Coolant leaves and enters a laboratory chiller through its right side. We want the sheet cover for that side, which also vents the machine. In mm, x from the side's middle towards the rear, z from the floor:

- Return fitting at (255, 1115): a 20.955 thread through the cover, clamped between a hexagon and a nut, both 27 across flats. Pushing a hose on loads it with 60 N.
- Outlet at (255, 762): a 28 socket fixed to the frame, in a rubber grommet that needs a 36 hole.
- Frame fixing points: (±250, 93) and (±250, 643), their spacing varying with the welds. The base flange ends at z 85; a shelf flange starts at 635.
- Deck screws at (±224, 1161.5); deck plate at 1169.8.
- Cabinet depth 730, deck corners cut 22 x 22. Front and rear panels stop 43 in from the side's face.
- About 630 m³/h of warm air must leave below the shelf, through vents no wider than 12.
- 500 cabinets a year.

Two coolant ports decide the upper half. The return fitting is clamped in a 21.5 mm hole, so the sheet itself takes the 60 N of a hose being pushed on. A deck screw only 56 mm away backs it up. The outlet is carried by the frame, so its 36 mm hole just holds the grommet. The price is that the outlet's valve and the return fitting's nut must come off before the panel does. Drain the bath first: its floor lies 80 mm above the outlet, and only that valve holds the coolant back.

Below the shelf, 161 round-ended slots of 75 x 9 mm let the air out. They are under the 12 mm limit and open 0.106 m², so 630 m³/h leaves at about 1.7 m/s. Webs of 11 and 15 mm remain between them.

It is 1.2 mm steel DC01, turret-punched because the slots repeat one standard shape, then folded and powder-coated. The ends wrap the 22 mm corner bevels and run on 20 mm to a 1 mm seam, which stiffens the tall sheet. Round holes locate it at the shelf; slots 7.5 mm high at the base absorb the frame's variation. Clinch nuts at the top take the deck.

The model, in FreeCAD:

```python
"""Right panel: x from the side's middle towards the rear, y the height above the floor (the brief's z), z outward from the outer face."""

import math

import FreeCAD as App
import Part
from FreeCAD import Vector

BEVEL = 22
POST_FACE = 20
HALF_D = 365
SHEET = 1.2
Z_SKIRT, Z_SEAM, Z_BAND, Z_TOP = 85, 655, 1155, 1171
Z_PANEL = Z_TOP - 2 * SHEET
Z_MOTIFS = 380
VENT, VENT_PITCH, VENTS = (75, 9), (90, 20), (7, 23)
M4_CLEAR = 4.5
M4_CLINCH = 5.4
Z_LOW_SCREW, Z_MID_SCREW, Z_DECK_SCREW = Z_SKIRT + 8, Z_SEAM - 12, Z_BAND + 6.5
DECK_SCREW_X = 224
SIDE_SCREW_Y = 250
SCREW_SLOT = 7.5
G_CLEAR = 21.5
PORT_Y = 255
Z_INLET = 1115
Z_OUTLET = 762
GROMMET_HOLE = 36
BOTH = (-1, 1)
SIDE_SCREWS = [(s * SIDE_SCREW_Y, z) for z in (Z_LOW_SCREW, Z_MID_SCREW) for s in BOTH]
DECK_SCREWS = [(s * DECK_SCREW_X, Z_DECK_SCREW) for s in BOTH]
RIGHT_PORTS = [((PORT_Y, Z_INLET), G_CLEAR), ((PORT_Y, Z_OUTLET), GROMMET_HOLE)]


def flange(half, t):
    """The sheet bent down from the edge x = half of a plate under z = 0, with an inside radius of t."""
    setback = 2 * t * math.tan(math.radians(22.5))
    upper = Vector(half + 2 * t - setback, Z_SKIRT, -2 * t)  # bend centres
    lower = Vector(half + BEVEL, Z_SKIRT, -BEVEL - setback)

    def on_bend(centre, r, angle):
        a = math.radians(angle)
        return centre + Vector(r * math.cos(a), 0, r * math.sin(a))

    edges, starts, ends = [], [], []
    for r in (2 * t, t):
        start = Vector(half, Z_SKIRT, r - 2 * t)
        a, b, c = [on_bend(upper, r, angle) for angle in (90, 67.5, 45)]
        d, e, f = [on_bend(lower, r, angle) for angle in (45, 22.5, 0)]
        end = Vector(f.x, Z_SKIRT, -BEVEL - POST_FACE)
        edges += [
            Part.makeLine(start, a),
            Part.Arc(a, b, c).toShape(),
            Part.makeLine(c, d),
            Part.Arc(d, e, f).toShape(),
            Part.makeLine(f, end),
        ]
        starts.append(start)
        ends.append(end)
    edges += [Part.makeLine(*starts), Part.makeLine(*ends)]
    profile = Part.Face(Part.Wire(Part.sortEdges(edges)[0]))
    return profile.extrude(Vector(0, Z_PANEL - Z_SKIRT, 0))


def discs(points, d):
    """Cutters for round holes through the sheet."""
    return [Part.makeCylinder(d / 2, 3 * SHEET, Vector(x, y, -2 * SHEET)) for x, y in points]


def slot(point, length, width, angle=90):
    """A cutter for a slot through the sheet."""
    r = width / 2
    h = length / 2 - r
    outline = Part.Wire([
        Part.makeLine(Vector(-h, -r, 0), Vector(h, -r, 0)),
        Part.Arc(Vector(h, -r, 0), Vector(h + r, 0, 0), Vector(h, r, 0)).toShape(),
        Part.makeLine(Vector(h, r, 0), Vector(-h, r, 0)),
        Part.Arc(Vector(-h, r, 0), Vector(-h - r, 0, 0), Vector(-h, -r, 0)).toShape(),
    ])
    cutter = Part.Face(outline).extrude(Vector(0, 0, 3 * SHEET))
    cutter.Placement = App.Placement(Vector(point[0], point[1], -2 * SHEET), App.Rotation(Vector(0, 0, 1), angle))
    return cutter


def side_panel(ports):
    """A side whose ends fold round the bevelled corners to the seams. It hangs from the shelf; slots at the base take up the frame's height."""
    half = HALF_D - BEVEL - 2 * SHEET
    plate = Part.makeBox(2 * half, Z_PANEL - Z_SKIRT, SHEET, Vector(-half, Z_SKIRT, -SHEET))
    right = flange(half, SHEET)
    left = right.mirror(Vector(0, 0, 0), Vector(1, 0, 0))
    folded = plate.fuse([right, left]).removeSplitter()
    screws = [slot(point, SCREW_SLOT, M4_CLEAR) for point in SIDE_SCREWS[:2]] + discs(SIDE_SCREWS[2:], M4_CLEAR) + discs(DECK_SCREWS, M4_CLINCH)
    return folded.cut([discs([point], d)[0] for point, d in ports] + screws)


vents = [
    slot(((i - (VENTS[0] - 1) / 2) * VENT_PITCH[0], Z_MOTIFS + (j - (VENTS[1] - 1) / 2) * VENT_PITCH[1]), *VENT, 0)
    for i in range(VENTS[0])
    for j in range(VENTS[1])
]

result = side_panel(RIGHT_PORTS).cut(vents)
Part.show(result)
```
